A driver stands for hours on the bare steel floor of a warehouse truck and needs a soft, non-slip covering. Measured forward (x) and to the right (y) from the truck's rear centre, the floor's room is bounded by (25, 6), (25, 354), (190, 354), (261, 425), (261, 514), (425, 514), (425, 72), (290, 72) and (290, 6) mm. All sides are walls except x = 25, where he steps in. A presence pedal, 150 along x, 120 along y and 12 high, is screwed down with its centre at (300, 160). The lowest thing overhead is 1,901 above the steel, and 1,880 must remain. 150 floors a year are covered.

Natural rubber gives grip and some spring underfoot. The outline has nine corners and a window, and at this volume a moulding tool would not pay, so the mat is laser-cut from flat sheet and glued down.

It is 10 thick. That leaves 1,891 of headroom, and the pedal stands 2 above the mat, so a shoe presses the pedal and not the rubber round it.

The edge stays 4 from every wall, which lets the mat drop in without trimming and allows for walls that are welded a little out of place. At the entrance it starts right at x = 25. The window is 156 × 126, 3 clear of the pedal all round, so the rubber cannot hold the pedal down. Corners are rounded, because sharp ones lift first.

CAD program (CadQuery, mm):

```python
"""Floor mat. x and the origin are the brief's, but y runs to the left, so the brief's y is negative here; z = 0 is the top of the steel floor."""

import math
import cadquery as cq

BULKHEAD_X = 425
SKIRT_T = 25
PARTITION_T = 6
MAT_T = 10
DUCT_FOOT = -520
TUNNEL = (135, 66)
CASTER = (140, -475)
CASTER_ROOM = 115
WELL_Y = CASTER[1] + CASTER_ROOM + PARTITION_T
PEDAL_AT = (300, -160)
UNITS = {"Presence pedal": (150, 120, 12)}

TUNNEL_X = BULKHEAD_X - TUNNEL[0]


def well_edge(out):
    """Three corners from the rear skirt round the caster to the foot of the wiring duct, so far outside the room that the caster swivels in."""
    (x, y), room = CASTER, CASTER_ROOM + out
    half = room * math.tan(math.radians(22.5))
    return (x + half, y + room), (x + room, y + half), (x + room, DUCT_FOOT + out)


left, right, front, tunnel = -PARTITION_T - 4, WELL_Y + 4, BULKHEAD_X - 4, -PARTITION_T - TUNNEL[1] - 4
corners = [
    (SKIRT_T, left),
    (SKIRT_T, right),
    *well_edge(PARTITION_T + 4),
    (front, DUCT_FOOT + PARTITION_T + 4),
    (front, tunnel),
    (TUNNEL_X - 4, tunnel),
    (TUNNEL_X - 4, left),
]

# The corners round the caster well have a larger radius than the rest
upright = cq.selectors.ParallelDirSelector(cq.Vector(0, 0, 1))
well = cq.selectors.BoxSelector(
    (CASTER[0], DUCT_FOOT, -1),
    (CASTER[0] + CASTER_ROOM + PARTITION_T + 5, right + 1, MAT_T + 1),
)

mat = (
    cq.Workplane("XY")
    .polyline(corners)
    .close()
    .moveTo(*PEDAL_AT)
    .rect(UNITS["Presence pedal"][0] + 6, UNITS["Presence pedal"][1] + 6)
    .extrude(MAT_T)
    .edges(upright - well)
    .fillet(5)
    .edges(upright & well)
    .fillet(10)
)

result = mat
```
